A lidar chassis, 22 kg and 457 mm tall but only 152 wide, is screwed to a rocket lander's deck at its foot and would rock. An aluminium antenna post stands beside it: box section, 3 mm wall, 458 mm high, with a 100 mm wide face toward the chassis and 53 mm away. Design a support from the post that the chassis can rest against near its top, 420 mm above the deck. Allow for 1 g sideways. The chassis must still lift straight out, and its side plugs are more than 100 mm from the post's centre line. One a year.

At 1 g the chassis pushes 216 N at mid-height, which is about 216 x 228 / 420 = 117 N at the support. Strength is no issue; a broad, square contact is.

A 53 mm length of 60 x 60 x 3 box tube in 6061 fills the gap. It is sawn from stock and welded to the post. The 60 mm width leaves 20 mm of the post's face on each side for the weld, and the wall equals the post's, so both heat alike. Centred at 420 mm, it reaches 450, just below the tops of post and chassis.

The free end is plain and only touches the chassis, which can therefore lift straight out. It steadies the chassis in that one direction; the foot screws take the other.

CAD program (FreeCAD, mm):

```python
"""Mast bridge. The origin is on the post's centre line, 420 above the deck; z runs level toward the chassis, and x points up."""

import FreeCAD as App
import Part
from FreeCAD import Vector

UNITS = {
    "Doppler lidar": ([(456, -15)], (152, 381, 457), (100, 405)),
}
MAST_AT = (292, -30)
MAST_POST = (70, 100)
MAST_POST_WALL = 3
BRIDGE = 60
BRIDGE_TO = UNITS["Doppler lidar"][0][0][0] - UNITS["Doppler lidar"][1][0] / 2 - MAST_AT[0]

width = BRIDGE
depth = BRIDGE
wall = MAST_POST_WALL
start = MAST_POST[0] / 2
end = BRIDGE_TO

piece = Part.makeBox(width, depth, end - start, Vector(-width / 2, -depth / 2, start))
inside = width - 2 * wall, depth - 2 * wall
bore = Part.makeBox(*inside, end - start + 2 * width, Vector(-inside[0] / 2, -inside[1] / 2, start - width))

result = piece.cut(bore)
Part.show(result)
```
